One upright plate carries the tilt joint of a camera head, with about 5 N m tipping it forward and up to 9.4 N m of drive torque in its plane. From the tilt axis and the front face, it stands on a base plate 162 mm below, which offers M6 clearance holes at ±41 mm and 4 mm dowel holes at ±51 mm, all 6 mm behind the face. Two gussets behind it have M6 threads 131 mm below the axis at ±59 mm. A bearing housing with a 48 mm pilot and six M4 on a 57 mm circle sits on its back, as does a worm unit on M4 shoulder screws at (−46.5, 46), (−56.3, −43) and (−114.5, 49.2), up and across. A 134 mm wide cover with a 2.3 mm wall closes the back. It goes on after the tilt arm, and is held to the plate by four M3 screws through its sides, 50 and 153 mm below the axis and 6.5 mm behind the front face, and by two countersunk M4 screws from the front at (35.5, ±51). A 4 mm stop pin is pressed into the plate's back at (0, 44.25), and a 6 mm status lamp into its front at (−6.5, 40). Eight leads up to 3.2 mm pass its foot. It is used indoors, and 150 are made a year.

The plate needs stiffness between the bearing and the foot, at low weight. I mill it 12 mm thick from aluminium 6061-T6, with pockets from behind down to a 1.8 mm skin. Ribs 4 to 5 mm wide run from the bearing seat to the foot screws and the edges, and solid pads stay under the worm unit's screws.

Foot, ribs and bearing seat are cut in one set-up, so the tilt axis is parallel to the foot's face. The foot screws and dowels sit in the middle of the thickness. The gusset screws lie 31 mm above the foot, so the tipping moment pulls on them with 5 / 0.031 = 160 N, shared by two M6.

A window 68 mm wide and 12 mm high in the foot lets the leads through between the foot screws. A 2.3 mm lip shows at the edge; behind it the plate steps in by 2.6 mm, so the cover slips over with 0.3 mm to spare.

The model, in CadQuery:

```python
"""Column plate, lying on its back: x is up, y across (to the left, seen from the front) and z forward. The origin is on the tilt axis, at the front face."""

import math
import cadquery as cq

HALF = 67  # half the depth of base and column
NOSE = 52  # from the tilt axis to the plate's top
BASE_H = 65
GAP = 2  # below the base plate
SHOULDER_R = 40
TILT_Z = 241
PLATE = 12  # thickness of this plate and of the base plate
LIP = 2.3  # edge of a plate that shows beside its cover
WEB = 1.8  # floor of the lightening pockets
POCKET_R = 4.2
RIM = 2.5
WALL = 2.3  # covers
STEP = WALL + 0.3  # a cover slips over this step in its plate, and bears on it by a pad at each screw
LEAD_IN = 0.5
COVER_SCREW_W = -6.5  # cover screws, behind a plate's outer face
PAN_Z = BASE_H + GAP
PAN_TOP = PAN_Z + PLATE
COLUMN_FOOT = PAN_TOP - TILT_Z
BEARING_1 = -2  # outer face of the first bearing
PILOT_DEPTH = PLATE + BEARING_1 + 0.2  # the plate's lip stands just clear of the first bearing
RETAINER_D = 39  # bore of the lip in front of the first bearing
PILOT_D = 48
HOUSING_FLANGE_D = 67
HOUSING_PCD = 57
MODULE = 2
TEETH = 50
WHEEL_PD = MODULE * TEETH
WHEEL_PCD = 88.5  # the stop pin's circle
WORM_PD = 24
WORM_X = -(WHEEL_PD + WORM_PD) / 2
CHEEK_Y = -20
PIVOT, HOLD_DOWNS = (-46.5, 46), [(-56.3, -43), (-114.5, 49.2)]
CARRIER_SCREWS = [PIVOT, *HOLD_DOWNS]
COLUMN_SCREWS_Z = (88, 191)
SHOULDER_SCREWS = [(35.5, -51), (35.5, 51)]  # beside the tilt arm, so that the cover can go on after it
GUSSET_Y = 59
GUSSET_SCREW_Z = 110
FOOT_SCREW_Y, FOOT_DOWEL_Y = 41, 51
WINDOW_HALF, WINDOW_H = 34, 12  # cable way into the column
LAMP_AT = (-6.5, 40)
PITCH = {3: 0.5, 4: 0.7, 6: 1}
CLEARANCE = {4: 4.5, 6: 6.6}
TIGHT = -0.02
SINK = 2.24  # head of an ISO 10642 screw, in diameters


def circle_of(d, count):
    turns = [math.radians(360 * k / count) for k in range(count)]
    return [(d / 2 * math.cos(t), d / 2 * math.sin(t)) for t in turns]


HOUSING_SCREWS = circle_of(HOUSING_PCD, 6)
TILT_STOPS = [(0, WHEEL_PCD / 2)]
STOP_DEPTH = 7.5


def bores(mouth, points, d, depth):
    """Round cutters that go in along the normal of the workplane at their mouth."""
    return mouth.pushPoints(points).circle(d / 2).extrude(depth)


def tapped(mouth, points, d, depth):
    """Threads are drawn at their major diameter."""
    return bores(mouth, points, d, depth).union(bores(mouth, points, d - PITCH[d], depth + 2 * PITCH[d]))


def reamed(mouth, points, d, depth):
    return bores(mouth, points, d, depth).union(bores(mouth, points, round(d) - 0.2, depth + 0.6))


def plan(x0, x1, half, r, z):
    """A plan from x0 to x1 at height z, symmetric about y = 0, with corner radius r at x1."""
    return (
        cq.Workplane("XY", origin=(0, 0, z))
        .moveTo(x0, -half)
        .lineTo(x1 - r, -half)
        .tangentArcPoint((x1, r - half), relative=False)
        .lineTo(x1, half - r)
        .tangentArcPoint((x1 - r, half), relative=False)
        .lineTo(x0, half)
        .close()
    )


def pads(points, r):
    return [(x, y, r) for x, y in points]


def mirrored(ribs):
    return [((a[0], s * a[1]), (b[0], s * b[1]), width) for a, b, width in ribs for s in (-1, 1)]


def drive_pads():
    return [(0, 0, HOUSING_FLANGE_D / 2 + 0.5), *pads(CARRIER_SCREWS, 6)]


def column_plan(foot, z, inset=0):
    return plan(foot, NOSE - inset, HALF - inset, SHOULDER_R - inset, z)


foot = COLUMN_FOOT
ribs = mirrored([((0, 0), SHOULDER_SCREWS[1], 4), ((0, 0), (-45, FOOT_SCREW_Y), 5), ((-45, FOOT_SCREW_Y), (foot, FOOT_SCREW_Y), 5), ((0, 0), (0, HALF), 4),
                 ((foot, FOOT_SCREW_Y + 5), (foot + 12, FOOT_SCREW_Y + 5), 22), ((foot, GUSSET_Y), (GUSSET_SCREW_Z - TILT_Z + 2, GUSSET_Y), 14)])
ribs += [((WORM_X, CHEEK_Y - 2), (WORM_X, -FOOT_SCREW_Y), 8), ((foot + WINDOW_H, -HALF), (foot + WINDOW_H, HALF), 8)]
screws = [(COLUMN_SCREWS_Z[1] - TILT_Z, s * (HALF - 7)) for s in (-1, 1)]
round_pads = [*drive_pads(), *pads(SHOULDER_SCREWS, 6), *pads(screws, 5.5), *pads(TILT_STOPS, 4.5)]

back = cq.Workplane("XY", origin=(0, 0, -PLATE))
foot_face = cq.Workplane("YZ", origin=(foot, 0, 0))
side_face = cq.Workplane("XZ", origin=(0, HALF - STEP, 0))

plate = column_plan(foot, -LIP).extrude(LIP).faces(">Z").edges("not <X").chamfer(LEAD_IN)
plate = plate.union(column_plan(foot, -PLATE, STEP).extrude(PLATE - LIP))

# where the cutter's centre may go when it leaves the round pads and the ribs
pocket_depth = PLATE - WEB
centres = column_plan(foot + WINDOW_H + POCKET_R, -PLATE, STEP + RIM + POCKET_R).extrude(pocket_depth)
for x, y, r in round_pads:
    centres = centres.cut(bores(back, [(x, y)], 2 * (r + POCKET_R), pocket_depth))
for a, b, width in ribs:
    d = width + 2 * POCKET_R
    angle = math.degrees(math.atan2(b[1] - a[1], b[0] - a[0]))
    middle = ((a[0] + b[0]) / 2, (a[1] + b[1]) / 2)
    centres = centres.cut(back.pushPoints([middle]).slot2D(math.dist(a, b) + d, d, angle).extrude(pocket_depth))

# lightening pockets
for face in centres.faces(">Z").vals():
    if face.Area() > 12:
        for wire in face.outerWire().offset2D(POCKET_R):
            plate = plate.cut(cq.Workplane(obj=cq.Solid.extrudeLinear(wire, [], cq.Vector(0, 0, -pocket_depth))))

plate = plate.cut(plan(foot - 5, foot + WINDOW_H, WINDOW_HALF, POCKET_R, -PLATE).extrude(PLATE))

# lets the lamp's lead through a rib
plate = plate.cut(back.pushPoints([(-31, 28.5)]).slot2D(12 + 2 * POCKET_R, 2 * POCKET_R, 45).extrude(5))

# bearing seat with a chamfered mouth
plate = plate.cut(
    cq.Workplane("XZ")
    .polyline([
        (0, -PLATE),
        (PILOT_D / 2 + LEAD_IN, -PLATE),
        (PILOT_D / 2, -PLATE + LEAD_IN),
        (PILOT_D / 2, -PLATE + PILOT_DEPTH),
        (RETAINER_D / 2, -PLATE + PILOT_DEPTH),
        (RETAINER_D / 2, 0),
        (0, 0),
    ])
    .close()
    .revolve(360, (0, 0, 0), (0, 1, 0))
)

# holes from the front
gusset_screws = [(GUSSET_SCREW_Z - TILT_Z, s * GUSSET_Y) for s in (1, -1)]
for d, points in ((6, gusset_screws), (4, SHOULDER_SCREWS)):
    plate = plate.copyWorkplane(cq.Workplane("XY")).pushPoints(points).cskHole(CLEARANCE[d], SINK * d, 90, PLATE)
plate = plate.cut(bores(cq.Workplane("XY"), [LAMP_AT], 6, -WEB))

# holes from the back
plate = plate.cut(tapped(back, HOUSING_SCREWS + CARRIER_SCREWS, 4, 7.6))
plate = plate.cut(reamed(back, TILT_STOPS, 4 + TIGHT, STOP_DEPTH))

# holes in the foot
plate = plate.cut(tapped(foot_face, [(s * FOOT_SCREW_Y, -PLATE / 2) for s in (-1, 1)], 6, 14.5))
plate = plate.cut(reamed(foot_face, [(s * FOOT_DOWEL_Y, -PLATE / 2) for s in (-1, 1)], 4 + TIGHT, 8.5))

# cover screws, the same in both sides
cover_screws = tapped(side_face, [(z - TILT_Z, COVER_SCREW_W) for z in COLUMN_SCREWS_Z], 3, 6.5)
plate = plate.cut(cover_screws).cut(cover_screws.mirror("XZ"))

result = plate
```
